Design the cover that closes the top of a small vacuum furnace round a crucible and holds the crucible up.

- The crucible is alumina, 27 mm across just below a lip of 31 mm, and tapers inward from there. Full, it weighs up to 85 g. It hangs by the lip.
- The cover lies loose on the rim of an inner wall, 33 mm inside and 33.6 outside. Two slots, each 26° wide, and a 10° slit interrupt that rim.
- An outer wall of 37 mm bore stands 1.8 mm higher than the inner one.
- A coil at about 2,000 °C glows beneath; as little heat as possible should escape upward.
- High vacuum. The user lifts out the crucible, then the cover, at every cleaning.
- Make 24 a year.

A flat ring does all of this. Its 27.4 mm bore lets the crucible through with 0.2 mm all round and leaves 1.8 mm of lip resting on it. The outside is 36.6 mm, so the outer wall centres the ring within 0.2 mm and only a thin gap is left for heat to escape.

The load enters at the lip's edge, 15.5 mm from the axis, and leaves at the inner wall, 16.5 mm from it. With 0.8 N on a 1 mm lever, 0.3 mm sheet is stiff enough, also across the two slots.

Tantalum keeps its strength and hardly evaporates at this heat, where steel would soften and evaporate. The ring is laser cut and cleaned for vacuum. It has no fixings, so it lifts straight out.

The part in CadQuery (millimetres):

```python
"""Shield cap."""

import cadquery as cq

CRUCIBLE_MOUTH = 25
CRUCIBLE_NECK = CRUCIBLE_MOUTH + 2
SHIELD_BORES = (33, 37)
SHIELD_T = 0.3
SHIELD_PLAY = 0.4


def make_shield_cap():  # it lies on the inner shield, inside the outer one, and carries the crucible
    return ring(CRUCIBLE_NECK + SHIELD_PLAY, SHIELD_BORES[1] - SHIELD_PLAY, SHIELD_T)


def ring(bore, outside, high):
    return cq.Workplane("XY").circle(outside / 2).circle(bore / 2).extrude(high)


result = make_shield_cap()
```
